- Job: holds the main pivot shaft of a robot spot welding gun and ties it to the front plate of the transformer box. Both jaws hang on that shaft.
- Datum: the pivot's axis. x runs to the rear, y along the axis, z up.
- Shaft: 30 mm diameter, with two grooves for set screws, 28 mm in diameter and 8 mm wide, their middles at y = -15 and +15. It must neither turn nor slide in this part.
- Bush flanges of the moving jaw turn beside the part at y = -33 and +33.
- Front plate: upright face at x = 195, 25 mm thick, from z = -89 to 80. The part must return to the same place after removal.
- Room: the lower jaw stays under z = -40 as far back as x = 40. The upper jaw, wide open, comes down to z = 73 at x = 100 and to 66 at x = 153.
- Load: up to 1.8 kN at the shaft, up or down, with jolts when the robot stops.
- Weld spatter and some water.
- 150 a year.

The load is modest, but the shaft must stay parallel to the front plate, so I mill the part from one block of 7075-T6. It is 65.8 mm wide, which leaves 0.1 mm to the bush flange on each side.

The hub has a radius of 23 mm around the 30 mm bore. From there the body deepens to 85 mm at the plate, where the moment is largest: 1.8 kN x 195 mm = 350 Nm. Four M10 threads, 57 mm apart in height, take that at about 3 kN a screw. Two 8 mm dowels bring the part back to its place.

A tapered window removes metal from the middle and leaves 13 mm above and below. Outline, window and bore are cut in one set-up. Two M6 set screws, 15 mm each side of the middle, hold the shaft from above.

The part in CadQuery (millimetres):

```python
"""Bracket."""

from math import acos, atan2, cos, degrees, hypot, radians, sin
import cadquery as cq

CHEEK_Y = 35
PIVOT_D = 30
PIVOT_FLANGE = (46, 2)
END_PLAY = 0.1
SET_SCREW_Y = 15
BOX_X = 195
HUB_R, BRACKET_TOP, BRACKET_Y = 23, 62, CHEEK_Y - PIVOT_FLANGE[1] - END_PLAY
BRACKET_BOLTS = [(y, z) for y in (-20, 20) for z in (-9, 48)]
BRACKET_DOWELS = [(y, 20) for y in (-20, 20)]
PITCH = {4: 0.7, 5: 0.8, 6: 1, 8: 1.25, 10: 1.5, 12: 1.75}
CORE = {4: 3.3, 5: 4.2, 6: 5, 8: 6.8, 10: 8.5, 12: 10.2}


def polar(r, angle, about=(0, 0)):
    return about[0] + r * cos(radians(angle)), about[1] + r * sin(radians(angle))


def wrap(plane, *circles):
    """The outline that a band makes round circles (x, y, r), given anticlockwise."""
    pairs = list(zip(circles, circles[1:] + circles[:1]))
    normals = [degrees(atan2(b[1] - a[1], b[0] - a[0]) - acos((a[2] - b[2]) / hypot(b[0] - a[0], b[1] - a[1]))) for a, b in pairs]
    band = cq.Workplane(plane).moveTo(*polar(circles[0][2], normals[-1], circles[0]))
    for k, (a, b) in enumerate(pairs):
        middle = normals[k - 1] + (normals[k] - normals[k - 1]) % 360 / 2
        band = band.threePointArc(polar(a[2], middle, a), polar(a[2], normals[k], a))
        if k < len(pairs) - 1:
            band = band.lineTo(*polar(b[2], normals[k], b))
    return band.close()


bracket = (
    cq.Workplane("XZ")
    .moveTo(0, -HUB_R)
    .lineTo(BOX_X, -HUB_R)
    .lineTo(BOX_X, BRACKET_TOP)
    .lineTo(BOX_X - 30, BRACKET_TOP)
    .lineTo(30, HUB_R)
    .lineTo(0, HUB_R)
    .threePointArc((-HUB_R, 0), (0, -HUB_R))
    .close()
    .extrude(BRACKET_Y, both=True)
)
bracket = bracket.edges(cq.selectors.NearestToPointSelector((BOX_X - 30, 0, BRACKET_TOP))).fillet(20)
bracket = bracket.edges(cq.selectors.NearestToPointSelector((30, 0, HUB_R))).fillet(40)
bracket = bracket.cut(wrap("XZ", (55, 3, 13), (140, 15, 25)).extrude(BRACKET_Y, both=True))

# pivot bore, with a 1 mm chamfer at the mouth
bracket = (
    bracket.copyWorkplane(cq.Workplane("XZ", origin=(0, -BRACKET_Y, 0)))
    .pushPoints([(0, 0)])
    .cskHole(PIVOT_D, PIVOT_D + 2, 90)
)

# set screws
bracket = (
    bracket.copyWorkplane(cq.Workplane("XY", origin=(0, 0, HUB_R)))
    .pushPoints([(0, s * SET_SCREW_Y) for s in (-1, 1)])
    .hole(6, HUB_R)
)

# blind threads, drilled three pitches deeper, and dowels
bracket = (
    bracket.copyWorkplane(cq.Workplane("YZ", origin=(BOX_X, 0, 0)))
    .pushPoints(BRACKET_BOLTS)
    .cboreHole(CORE[10], 10, 21, 21 + 3 * PITCH[10])
)
bracket = (
    bracket.copyWorkplane(cq.Workplane("YZ", origin=(BOX_X, 0, 0)))
    .pushPoints(BRACKET_DOWELS)
    .hole(8, 11)
)

result = bracket
```
